Two straps hold the water tank of a chiller down on its deck. Tank and water weigh 3.5 kg, and the crate may see shocks of 3 g in any direction.

Measure from the deck's top face and the middle of the tank's length, in mm. The tank is wrapped in soft foam, 6 thick. With it, the tank is 208 long and 182 high. The deck has M4 threads 117 before and behind the middle, one pair for each strap.

A rubber cup lies over the tank with its floor 182 above the deck, and the strap passes beneath it. On the tank's rear face, a lagged pipe boss begins 12 to one side of one strap's centreline. The tank's outlet, 28 across and lagged to 40, passes down through a 42 hole in the deck. On one side of the wrapped tank, the deck's upturned edge, 17 high, stands 0.5 away, and on the other side the wall of a sheet metal tray does.

The strap is fitted from above, after the tank is in place, and comes off again for service. Water may drip on it in filling. We use 2,000 a year.

The strap is a hoop with two feet. Upward, the tank pulls with 3.5 × 3 × 9.81 = 103 N, which is 26 N at each of four feet. A shock along the deck pushes with the same 103 N. Sideways, the straps hold the tank only by the foam's friction. If that slips, the foam meets the deck's upturned edge or the tray's wall after 0.5 mm, and even squeezed flat it would stop the tank after 6 + 0.5 = 6.5 mm. Lengthwise, the tank leans on the straps' legs. If these bend, its outlet meets the edge of its hole in the deck after 7 mm at most.

I bend it from DC01 strip, 18 × 1.5 mm, drill it and zinc-plate it against drips. At 18 mm it reaches 9 mm from its centreline and clears the pipe boss by 3 mm.

Inside, the hoop is 208 mm long, the same as the wrapped tank, so it drops over without force. It is 180 mm high against 182 mm of tank and foam. Tightening the screws therefore squeezes the foam by 2 mm near the strap's upper bends, which keeps the tank from rattling. There the strap's top comes down to 181.5 mm, 0.5 mm lower than the rubber cup's floor. In the middle, the foam bows the thin strap up again, to 182 + 1.5 = 183.5 mm at most. It can then press up to 1.5 mm into the cup's floor, where the rubber gives way.

The feet turn outward by 22 mm, where a screwdriver reaches them from above. Their 5 mm holes are 234 mm apart and give the M4 screws 1 mm of play for scatter in the bends.

CAD program (FreeCAD, mm):

```python
"""Tank strap. Draws the tank down on the deck"""

import FreeCAD as App
import Part
from FreeCAD import Vector

SHEET = 1.5
WIDE_M4 = 5
FOAM = 6
TANK = (134, 196, 170)
STRAP_W = 18
STRAP_FOOT = 22
STRAP_HOLE = 13
STRAP_L, STRAP_H = TANK[1] + 2 * FOAM, TANK[2] + 2 * FOAM - 2  # the straps squeeze the tank's lagging by a third


def bend(shape, corners, radius):
    """Rounds the edges that run across the strap at the (y, z) corners."""
    places = [Vector(0, y, z) for y, z in corners]
    edges = [e for e in shape.Edges if any(e.CenterOfMass.distanceToPoint(p) < 0.01 for p in places)]
    return shape.makeFillet(radius, edges)


half = STRAP_L / 2
outer, top, end = half + SHEET, STRAP_H + SHEET, half + STRAP_FOOT

# The strap's section, from one foot over the tank to the other
section = [
    (end, 0), (end, SHEET), (outer, SHEET), (outer, top),
    (-outer, top), (-outer, SHEET), (-end, SHEET), (-end, 0),
    (-half, 0), (-half, STRAP_H), (half, STRAP_H), (half, 0),
]
points = [Vector(-STRAP_W / 2, y, z) for y, z in section]
strap = Part.Face(Part.makePolygon(points + points[:1])).extrude(Vector(STRAP_W, 0, 0))

# Outsides of the bends, then their insides
strap = bend(strap, [(-half, 0), (half, 0), (-outer, top), (outer, top)], 2 * SHEET)
strap = bend(strap, [(-outer, SHEET), (outer, SHEET), (-half, STRAP_H), (half, STRAP_H)], SHEET)

for y in (-half - STRAP_HOLE, half + STRAP_HOLE):
    strap = strap.cut(Part.makeCylinder(WIDE_M4 / 2, 12, Vector(0, y, -6)))

result = strap
Part.show(result)
```
